The next arm link bolts to this piece, the turning face of a subsea joint. It passes on 22.5 Nm at peak, and lives in sea water.

Zero is the front face of the output hub, which has a 0.1 mm friction shim on it. The hub is 28 mm outside and bored 16, with ten M2.5 threads on 23 mm, 4.6 deep. One 2.5 mm dowel stands 1.2 mm proud on the same circle, midway between two threads. A flooded tube starts 2.15 mm inside the bore; a 1 mm O-ring, squeezed to 0.75, must press on its end. The standing case begins 0.4 mm behind zero, and link screws must never reach it.

The link brings a 13 mm spigot, 4 mm long, and ten M2.5 screws on 38.5, one in line with the dowel. A cable runs through the centre. The whole piece must slide through a 45 H7 bore. Make 300 a year.

Uncoated threads that dealers will use again and again in sea water call for 316 stainless. The disc is turned, with rim, spigot and bore in one chucking, then drilled, tapped and passivated.

At 44.97 mm it slides through the 45 H7 bore. A rear spigot of 15.96 x 1.5 mm centres it in the hub and ends 0.75 mm from the tube, which sets the O-ring's squeeze.

Friction on the shim carries the torque: 10 x 1.2 kN x 0.5 x 11.5 mm = 69 Nm, three times the peak. The dowel hole has 0.1 mm of play, since it only sets the angle. Counterbores 2.8 mm deep sink the 2.5 mm screw heads below the link's face.

The disc is 5 mm thick. The link's holes have 3.5 mm of thread and stop 0.8 mm short of the back, so a long screw bottoms in the disc and not on the case. They lie half a pitch from the hub screws.

The part in CadQuery (millimetres):

```python
"""Output disc. Here z = 0 is the face that the link bolts to, and z runs back: the hub's front face, the brief's zero, is at z = 5.1."""

import math
import cadquery as cq

SLIP = 0.04
EDGE, LEAD = 0.2, 0.3  # broken edge, lead-in chamfer
PITCH = {2: 0.4, 2.5: 0.45, 3: 0.5, 8: 1, 11: 0.5, 25: 0.5, 42: 0.75}
CLEAR = {2: 2.2, 2.5: 2.7, 3: 3.2}  # ISO 273 fine
NOSE_D, BORE_D = 45, 13
DISC_D = NOSE_D - 0.03
DISC_T = 5
LOAD_HOLES, LOAD_M = (38.5, 10, 90), 2.5
DISC_SCREWS, DISC_M, COUNTERBORE_D = (23, 10, 0), 2.5, 5
COUNTERBORE_DEPTH = 2.8
LOAD_DEPTH, LOAD_FLOOR = 3.5, 0.8  # the load holes are blind, so that no screw can reach the standing case
END_GAP = 0.2
DISC_SPIGOT_L = 1.5
TUBE_HEAD_D = 16
DISC_DOWEL_AT, DISC_DOWEL, DISC_DOWEL_PROUD = (DISC_SCREWS[0], 1, 90), (2.5, 5), 1.2
DOWEL_SLIP = 0.1


def polar(r, angle):
    return r * math.cos(math.radians(angle)), r * math.sin(math.radians(angle))


HEAD_FIT_D = TUBE_HEAD_D - SLIP


def hole_circle(pattern):
    d, count, first = pattern
    return [polar(d / 2, first + k * 360 / count) for k in range(count)]


def core_size(d):
    """The drill before a tap or a reamer."""
    return d - PITCH[d] if d in PITCH else round(d - 0.2, 1)


disc = (
    cq.Workplane("XY")
    .circle(DISC_D / 2)
    .extrude(DISC_T)
    .edges("%CIRCLE")
    .chamfer(EDGE)
    .faces(">Z")
    .workplane()
    .circle(HEAD_FIT_D / 2)
    .extrude(DISC_SPIGOT_L)
    .faces(">Z")
    .edges("%CIRCLE")
    .chamfer(LEAD)
    .faces(">Z")
    .workplane()
    .hole(BORE_D)
    .edges("%CIRCLE")
    .edges(cq.selectors.RadiusNthSelector(0))
    .chamfer(EDGE)
)

disc = (
    disc.copyWorkplane(cq.Workplane("XY"))
    .pushPoints(hole_circle(LOAD_HOLES))
    .circle(core_size(LOAD_M) / 2)
    .cutBlind(DISC_T - LOAD_FLOOR)
    .pushPoints(hole_circle(LOAD_HOLES))
    .circle(LOAD_M / 2)
    .cutBlind(LOAD_DEPTH)
    .pushPoints(hole_circle(DISC_SCREWS))
    .circle(CLEAR[DISC_M] / 2)
    .cutBlind(DISC_T)
    .pushPoints(hole_circle(DISC_SCREWS))
    .circle(COUNTERBORE_D / 2)
    .cutBlind(COUNTERBORE_DEPTH)
)

disc = (
    disc.copyWorkplane(cq.Workplane("XY", origin=(0, 0, DISC_T)))
    .pushPoints(hole_circle(DISC_DOWEL_AT))
    .circle((DISC_DOWEL[0] + DOWEL_SLIP) / 2)
    .cutBlind(-(DISC_DOWEL_PROUD + END_GAP))
)

result = disc
```
